Six level rails tie the door side of a welded cabinet frame to its far side, three at the front and three at the rear. The cabinet rides on an indoor robot.

- Each fits between two aluminium uprights whose faces are 366 mm apart.
- The side rails that it lines up with are 25 mm high.
- Four of the six also carry a sheet bracket, for a lamp board at the front or for push buttons at the rear. The bracket lies against the rail's outer face, with 5.5 mm holes 80 mm either side of the middle, for 4.2 mm tapping screws.
- Someone who leans on the buttons loads one rail with up to 200 N, shared by the two screws.
- Yearly need: 600. The welder should not have to sort them.

I use the same rail for all six places. It is 25 x 25 mm tube of 6063-T6 with 2 mm walls, sawn to 366 mm, which matches the height of the side rails and welds to the uprights.

Two 3.3 mm pilot holes, 80 mm either side of the middle, take the tapping screws. They go through both walls, so the rail can be turned end for end or front to back and still fit. Two rails in each robot don't need the holes, but drilling them alike saves sorting.

With 100 N at each screw, 103 mm from the end, the bending moment is 10.3 N m. Over a section modulus of about 1,170 mm³ at the holes that is 9 MPa, so a thicker wall would gain nothing.

CAD program (CadQuery, mm):

```python
"""Cross rail. All six are drilled alike; its middle lies at z = half."""

import cadquery as cq

SIDES = (1, -1)
FRAME_X = 208
TUBE = 25
TUBE_WALL = 2
PILOT = 3.3
HAT_SCREW_X = 80


def holes(plane, points, d, depth, both=False):
    """Round holes from a plane, as a tool to cut with."""
    return cq.Workplane(plane).pushPoints(points).circle(d / 2).extrude(depth, both=both)


def tube(w, h, length, wall=TUBE_WALL):
    """A frame tube along z."""
    return (
        cq.Workplane("XY")
        .rect(w, h)
        .rect(w - 2 * wall, h - 2 * wall)
        .extrude(length)
    )


half = FRAME_X - TUBE
rail = tube(TUBE, TUBE, 2 * half).cut(
    holes("YZ", [(0, half + s * HAT_SCREW_X) for s in SIDES], PILOT, TUBE, both=True)
)

result = rail
```
